A battery cell's can needs a gas-tight lid; 2,000,000 are made a year. Datum: centre of the lid's underside, x along its length.

- Can: aluminium 3003, outside 173.8 x 59.8 mm (corners 3), inside 172.2 x 58.4 mm (corners 2.3).
- Poles at x = ±61.5, in rubber sleeves 17.6 mm across. Rubber rings 21 mm across seal on the underside.
- Round each pole, a 24 mm square collar (corners 3) sits on top and must not turn.
- Centre: a relief plate, 27.96 x 16.96 mm with round ends, lies across the lid. It enters from below, is 0.5 mm thick, and its edge narrows upward at 20°. It needs 25 x 14 mm open above.
- x = -32: a 3 mm filling hole, closed by a plug with a 45° head, then by a flush disc 7.96 mm across and 0.5 mm thick, narrowing downward at 20°.
- x = 32: code field, 13 x 16 mm.
- Two locating pegs, 3 mm across and 0.7 mm high, enter from below at (±20, 20).
- Load: 300 N down on either pole.

The lid is welded to the can, so it has the same alloy, 3003. Blanking, coining and piercing give all its features in one die, provided that the recesses stay shallow.

Thickness follows from the 300 N. A strip 51 mm wide over a 58 mm span, less the 17.6 mm hole, sees 4,350 N·mm. Taking the collar seat's 2.5 mm for the whole strip gives about 125 MPa, below the yield of about 145 MPa. The plate is therefore 3 mm thick with 0.5 mm seats.

A step 1.2 mm deep and 172.0 x 58.2 mm enters the can with 0.1 mm a side. Its 0.6 mm chamfer leads it in.

The seats for relief plate and disc taper at 20° like their parts, which centres them with 0.02 mm a side for the laser.  Below the disc, a 45° funnel narrows from 5.4 to 3 mm and takes the plug's head. Two pits take the pegs.

The model, in CadQuery:

```python
"""Lid plate."""

import cadquery as cq

WIDTH = 174
DEPTH = 60
FILM = 0.1
WALL = 0.7
END_WALL = 0.8
CAN_R = 3
CAN_W, CAN_D = WIDTH - 2 * FILM, DEPTH - 2 * FILM
ROOM_W, ROOM_D, ROOM_R = CAN_W - 2 * END_WALL, CAN_D - 2 * WALL, CAN_R - WALL
LID_T, SEAT = 3, 0.5  # SEAT: depth of the coined seats, and thickness of vent and cap
STEP, STEP_LEAD, LID_PLAY = 1.2, 0.6, 0.2  # the chamfered step trues the can's mouth
SEAT_TAPER = 20
CODE_X, CODE_W, CODE_D, CODE_R = 32, 13, 16, 1  # window for the traceability code
VENT_L, VENT_W = 28, 17
VENT_LAND = 1.5
PORT_L, PORT_W = VENT_L - 2 * VENT_LAND, VENT_W - 2 * VENT_LAND
FILL_X, FILL_D, FILL_MOUTH, CAP_D = -32, 3, 5.4, 8
PITCH = 123
COLLAR_W = 24
COLLAR_R = 3
POLE_HOLE = 17.6
PEGS, PEG_D, PEG_H, PEG_PLAY = [(-20, 20), (20, 20)], 3, 0.7, 0.2  # both on one side, so that it fits one way


def coined_lid(rim=0):
    """The lid plate with its recesses, before it is pierced and its rim is trimmed off."""
    # the step that seats in the can's mouth
    step = (
        cq.Workplane("XY")
        .rect(ROOM_W - LID_PLAY, ROOM_D - LID_PLAY)
        .extrude(STEP)
        .edges("|Z")
        .fillet(ROOM_R)
        .faces("<Z")
        .chamfer(STEP_LEAD)
    )
    plate = (
        cq.Workplane("XY", origin=(0, 0, STEP))
        .rect(CAN_W + 2 * rim, CAN_D + 2 * rim)
        .extrude(LID_T - STEP)
        .edges("|Z")
        .fillet(CAN_R + rim)
    )
    top = cq.Workplane("XY", origin=(0, 0, LID_T))
    # square seats keep the collars from turning
    collar_seats = (
        top.rarray(PITCH, 1, 2, 1)
        .rect(COLLAR_W, COLLAR_W)
        .extrude(-SEAT)
        .edges("|Z")
        .fillet(COLLAR_R)
    )
    code_window = (
        top.center(CODE_X, 0)
        .rect(CODE_W, CODE_D)
        .extrude(-SEAT)
        .edges("|Z")
        .fillet(CODE_R)
    )
    # the cap's seat
    cap_seat = (
        cq.Workplane("XY", origin=(FILL_X, 0, LID_T))
        .circle(CAP_D / 2)
        .extrude(-SEAT, taper=SEAT_TAPER)
    )
    # the fill port's funnel
    funnel = (
        cq.Workplane("XY", origin=(FILL_X, 0, LID_T - SEAT))
        .circle(FILL_MOUTH / 2)
        .extrude((FILL_D - FILL_MOUTH) / 2, taper=45)
    )
    # the vent's seat
    vent_seat = cq.Workplane("XY").slot2D(VENT_L, VENT_W, 90).extrude(SEAT, taper=SEAT_TAPER)
    # pits for the lower insulator's pegs
    pits = (
        cq.Workplane("XY")
        .pushPoints(PEGS)
        .circle((PEG_D + PEG_PLAY) / 2)
        .extrude(PEG_H + PEG_PLAY)
    )
    return (
        step.union(plate)
        .cut(collar_seats)
        .cut(code_window)
        .cut(cap_seat)
        .cut(funnel)
        .cut(vent_seat)
        .cut(pits)
    )


vent_port = cq.Workplane("XY").slot2D(PORT_L, PORT_W, 90).extrude(LID_T)
pole_holes = cq.Workplane("XY").rarray(PITCH, 1, 2, 1).circle(POLE_HOLE / 2).extrude(LID_T)
fill_port = cq.Workplane("XY").center(FILL_X, 0).circle(FILL_D / 2).extrude(LID_T)

result = coined_lid().cut(vent_port).cut(pole_holes).cut(fill_port)
```
